The left wing case is half of a toy ladybug's back. Children press it on and pull it off, and may lift the whole robot, 4 N, by it. In mm, x forward, y left, z from the floor:

- It rests on ribs at x = -13.5 and 21, shaped to a cylinder of radius 98.5, and on a rail, 3 thick, that follows the same cylinder along y = 15.5 from x = -52 to 30. The cylinder's axis lies at y = -14 and rises forward by 6 degrees; the outer face crosses the centre plane at x = 21, z = 84.
- Barbed tabs, 3 thick, 7 wide and 8.6 over the barbs, stand across the body at (-13.5, 28), (-13.5, 50), (21, 28) and (21, 53), and along it on the rail, at x = -13.5 and 21. The barbs are set to squeeze a 1.5 sheet by 0.4.
- Its mirror image meets it at y = 0.
- It must hide a circuit board that ends at x = -59, and the next cover's rear edge at x = 35.
- Room: x from -90 to 60, y to 75.
- 1,500 a year, little tooling money.

A cover that snaps over barbs has to stretch and recover, so it is foam, 1.5 mm thick to suit the tabs. The cylinder lets it be cut flat and then warmed over a plain form, with no mould. The ribs keep the curve afterwards.

Six slots match the tabs without play. At 7 mm long they must stretch over 8.6 mm barbs, and then close round the neck. Four slots run one way and two the other, so the sheet can't slide off in either direction. Each slot is a little wider than the 3 mm tab, to allow for the slope at which the tab passes through.

Once curved, the outline is about 115 x 60 mm. It reaches from x = 44, 9 mm over the next cover, back to x = -70, past the board. On the outer face, the inner edge stops 0.25 mm short of the centre, leaving a 0.5 mm seam. As the edge is square to the curved sheet, the seam narrows to 0.07 mm underneath.

The part in FreeCAD (millimetres):

```python
"""Left wing cover."""

import math
import FreeCAD as App
import Part
from FreeCAD import Vector

SHEET = 3  # MDF
FOAM = 1.5  # EVA
REAR_RIB_X = -13.5
WING_RIB_X = 21
RAIL_Y = 15.5
TAB_W = 7
WING_TAB_Y = 28
REAR_TAB_Y = 50
SIDE_TAB_Y = 53


class Roll:
    """The cylinder that a cover's outer face follows. It crosses the centre plane at (x, z), rises forward by pitch degrees, and has its axis at y."""

    def __init__(self, x, z, radius, pitch, y=0):
        self.x = x
        self.z = z
        self.radius = radius
        self.pitch = pitch
        self.y = y

    @property
    def plane(self):
        return App.Placement(Vector(self.x, 0, self.z), App.Rotation(Vector(0, 1, 0), -self.pitch))

    @property
    def drop(self):
        return math.sqrt(self.radius**2 - self.y**2)

    def height(self, x, y, depth=FOAM):
        rise = math.sqrt((self.radius - depth) ** 2 - (y - self.y) ** 2) - self.drop
        return self.z + (x - self.x) * tan(self.pitch) + rise / cos(self.pitch)

    def normal(self, y):
        across = (y - self.y) / (self.radius - FOAM / 2)
        return self.plane.Rotation.multVec(Vector(0, across, math.sqrt(1 - across**2)))


WING = Roll(x=WING_RIB_X, z=84, radius=100, pitch=6, y=-14)
SEAM = 0.25  # half the gap between the wing covers, at their outer faces
WING_FRONT = [(23.5, SEAM), (22.5, 22), (18.5, 41), (12, 58)]
WING_SIDE = [WING_FRONT[-1], (-8, 59.8), (-35, 58.8), (-57, 56), (-72, 48), (-82, 35), (-87.5, 18), (-92, SEAM)]
SIDES = (1, -1)


def cos(degrees):
    return math.cos(math.radians(degrees))


def tan(degrees):
    return math.tan(math.radians(degrees))


def rib_top(roll, x, y):
    """Where a rib at x meets its cover."""
    return min(roll.height(x + side * SHEET / 2, y) for side in SIDES) - 0.03


def slot_at(roll, x, y):
    """The middle of the slot over the rib's tab that stands at y."""
    normal = roll.normal(y)
    return x, y + (roll.height(x, y, FOAM / 2) - rib_top(roll, x, y)) * normal.y * normal.z / (normal.y**2 + normal.z**2)


def cover(roll, edges, cross_tabs, long_tabs=()):
    """A foam sheet, cut flat and warmed over a form to roll, where its slots over the tabs at (x, y) keep it. edges are the curves of its outline, seen square to the roll's axis.
    The outline is cut by a loft that spreads from that axis, so the edges are square to the sheet."""
    axis = roll.plane * App.Placement(Vector(0, roll.y, -roll.drop), App.Rotation())
    near, far = 0.5 * roll.radius, 1.1 * roll.radius
    curves = []
    for edge in edges:
        curve = Part.BSplineCurve()
        curve.interpolate([Vector(x, far * math.tan(math.asin((y - roll.y) / roll.radius)), 0) for x, y in edge])
        curves.append(curve.toShape())
    shadow = Part.Wire(curves)

    sections = []
    for height in (near, far):
        narrowing = App.Matrix()
        narrowing.scale(1, height / far, 1)
        place = axis * App.Placement(Vector(0, 0, height), App.Rotation())
        sections.append(shadow.transformGeometry(narrowing).transformed(place.toMatrix()))

    along = axis.Rotation.multVec(Vector(1, 0, 0))
    start = axis.Base - along * 100
    tube = Part.makeCylinder(roll.radius, 200, start, along).cut(Part.makeCylinder(roll.radius - FOAM, 200, start, along))
    sheet = tube.common(Part.makeLoft(sections, True, True))

    slots = []
    for tabs, across in ((cross_tabs, Vector(1, 0, 0)), (long_tabs, Vector(0, 1, 0))):
        for x, y in tabs:
            normal = roll.normal(y)
            lean = math.degrees(math.asin(abs(normal.dot(across))))
            width = SHEET / cos(lean) + FOAM * tan(lean)
            x_dir = across - normal * normal.dot(across)
            place = App.Placement(Vector(x, y, roll.height(x, y, FOAM / 2)), App.Rotation(x_dir, normal.cross(x_dir), normal, "ZXY"))
            slot = Part.makeBox(width, TAB_W, 4 * FOAM, Vector(-width / 2, -TAB_W / 2, -2 * FOAM))
            slots.append(slot.transformed(place.toMatrix()))
    return sheet.cut(slots)


cross = [(REAR_RIB_X, WING_TAB_Y), (WING_RIB_X, WING_TAB_Y), (REAR_RIB_X, REAR_TAB_Y), (WING_RIB_X, SIDE_TAB_Y)]
lengthwise = [(x - FOAM * tan(WING.pitch), RAIL_Y) for x in (REAR_RIB_X, WING_RIB_X)]

result = cover(WING, [WING_FRONT, WING_SIDE, [WING_SIDE[-1], WING_FRONT[0]]], [slot_at(WING, *at) for at in cross], lengthwise)
Part.show(result)
```
